Here is a round cover for the end of an elbow housing on a robot arm. It comes off whenever the reducer's screws or the cable behind it need attention.

Put the datum where elbow axis and link axis cross, with z pointing away from the cover. The housing ends in a flat ring at z = −100, 172 mm outside and 146 inside. It has five M4 threads on a 158 mm circle at 0, 65, 130, 230 and 295°. Nothing inside comes past that ring.

With the arm stowed, this is the part of the arm nearest to a door frame, which passes at z = −170. Expect scrapes, rain and a hose, but no load from the arm. The arm carries its weight at the far end of a 0.9 m link, so grams count. One per robot, 20 a year.

Because the seat is a plain ring, the cover can be turned, with no pattern to pay for. 6061-T6 is tough enough for scrapes and light.

A spigot 145.9 mm across and 3 long centres it in the housing. Bare metal on metal won't keep a hose out, so the cover goes on with liquid gasket. The bead runs unbroken on the 3.75 mm of flat seat between the housing's bore and the screw holes, and is cleaned off and laid afresh each time the cover has been off. The outside follows the housing's 172 mm, then slopes in to a face at z = −128, well clear of the door frame, so an edge that scrapes slides off. Hollowing it out saves about 1 kg and leaves a floor of 3.5 mm.

The M4 heads lie in recesses that open in the slope, and bear on 8 mm of metal, so nothing stands out to catch. Between the head recesses and the rim 2.75 mm remains, and 1.75 where a groove crosses. Two grooves, 2 mm wide and 1 deep, run round the rim.

The model, in FreeCAD:

```python
"""First yoke cap."""

import math
import FreeCAD as App
import Part
from FreeCAD import Vector


class ELBOW1_B:
    back, split = -128, -100
    way, screws, disc, hood = 146, 79, 66, 86


CAP_SCREW_ANGLES = (0, 65, 130, 230, 295)
CAP_HEADS = {3: (5.5, 2.5), 4: (7, 3), 5: (8.5, 4), 6: (10, 5), 8: (13, 6), 10: (16, 8)}
CLEAR = {3: 3.4, 4: 4.5, 5: 5.5, 6: 6.6, 8: 9, 10: 11}


def polar(r, angle):
    return r * math.cos(math.radians(angle)), r * math.sin(math.radians(angle))


def profile(points):
    """A face through corner points. A third number rounds that corner or, if negative, chamfers it."""
    spots, corners = [Vector(p[0], 0, p[1]) for p in points], []
    for k, p in enumerate(points):
        here, size = spots[k], p[2] if len(p) > 2 else 0
        back = (spots[k - 1] - here).normalize()
        on = (spots[(k + 1) % len(spots)] - here).normalize()
        half = back.getAngle(on) / 2
        leg = size / math.tan(half) if size > 0 else -size
        middle = here + (back + on).normalize() * (size / math.sin(half) - size) if size > 0 else None
        corners.append((here + back * leg, middle, here + on * leg))
    edges = []
    for (a, middle, b), following in zip(corners, corners[1:] + corners[:1]):
        if (a - b).Length > 1e-6:
            edges.append(Part.Arc(a, middle, b).toShape() if middle else Part.makeLine(a, b))
        if (b - following[0]).Length > 1e-6:
            edges.append(Part.makeLine(b, following[0]))
    return Part.Face(Part.Wire(edges))


def turn(points):
    """Revolves (radius, height) points about the plane's upright axis."""
    return profile(points).revolve(Vector(0, 0, 0), Vector(0, 0, 1), 360)


def bottom(z, spots=((0, 0),)):
    return [Vector(x, y, z) for x, y in spots]


def drill(part, seats, d, depth):
    for seat in seats:
        part = part.cut(Part.makeCylinder(d / 2, depth, seat))
    return part


def counterbore(part, seats, m, depth, sink):
    part = drill(part, seats, CLEAR[m], depth)
    return drill(part, seats, CAP_HEADS[m][0] + 1.5, sink)


def cap_spots(e):
    return [polar(e.screws, angle) for angle in CAP_SCREW_ANGLES]


def cap_seat(e):
    """Height of the spot faces under the cap's screws."""
    return e.split - 8


e, mouth = ELBOW1_B, ELBOW1_B.way / 2 - 0.05
grooves = [(e.hood - depth, e.split - z - step) for z in (5, 12) for depth, step in ((0, 0), (1, 0), (1, 2), (0, 2))]
cap = turn([(0, e.back + 5), (mouth - 14, e.back + 5), (mouth - 4, e.back + 15), (mouth - 4, e.split + 3), (mouth, e.split + 3, -0.5), (mouth, e.split), (e.hood, e.split, -0.5), *grooves,
            (e.hood, e.back + 10, 3), (e.disc, e.back, 3), (e.disc - 8, e.back), (e.disc - 11, e.back + 1.5), (0, e.back + 1.5)])
cap = counterbore(cap, bottom(e.back, cap_spots(e)), 4, e.split - e.back, cap_seat(e) - e.back)

result = cap
Part.show(result)
```
